In a robot vacuum, the flat fan motor, 24.4 mm across and 22 g, stands shaft up over the base and under a rigid cap, and something must press it into that cap so that it neither rattles nor turns. Between the motor's flat back and the base there is 1 mm of height, inside a round seat 20.4 mm across on the motor's axis. The motor runs at 9,000 rpm and can twist with 2.7 mN m when it stalls; 100,000 robots a year each need one, fitted by hand.

The pad has to make up for moulding tolerances and damp the motor, so it is soft foam with an adhesive face. It stays put while the motor is set on it. Die cutting is the cheapest way to make a flat ring.

It is 1.5 mm thick in a gap of 1, a squeeze of one third, so it still presses if the gap comes out a little large. The outside is 19 mm, which drops into the seat with 0.7 all round. The hole is 8 mm.

That leaves 233 mm² of foam. At about 5 kPa it pushes with 1.2 N. With a friction of 0.5 at a mean radius of 7 mm it resists some 4 mN m, more than the stalled motor's 2.7, and the cap's friction adds to that. The foam's real pressure is to be tested.

The model, in CadQuery:

```python
"""Motor pad. It presses the fan motor into its cap, so that it neither turns nor rattles."""

import cadquery as cq

MOTOR_PAD_D, MOTOR_PAD_T = (8, 19), 1.5

foam = (
    cq.Workplane("XY")
    .circle(MOTOR_PAD_D[1] / 2)
    .circle(MOTOR_PAD_D[0] / 2)
    .extrude(MOTOR_PAD_T)
)

result = foam
```
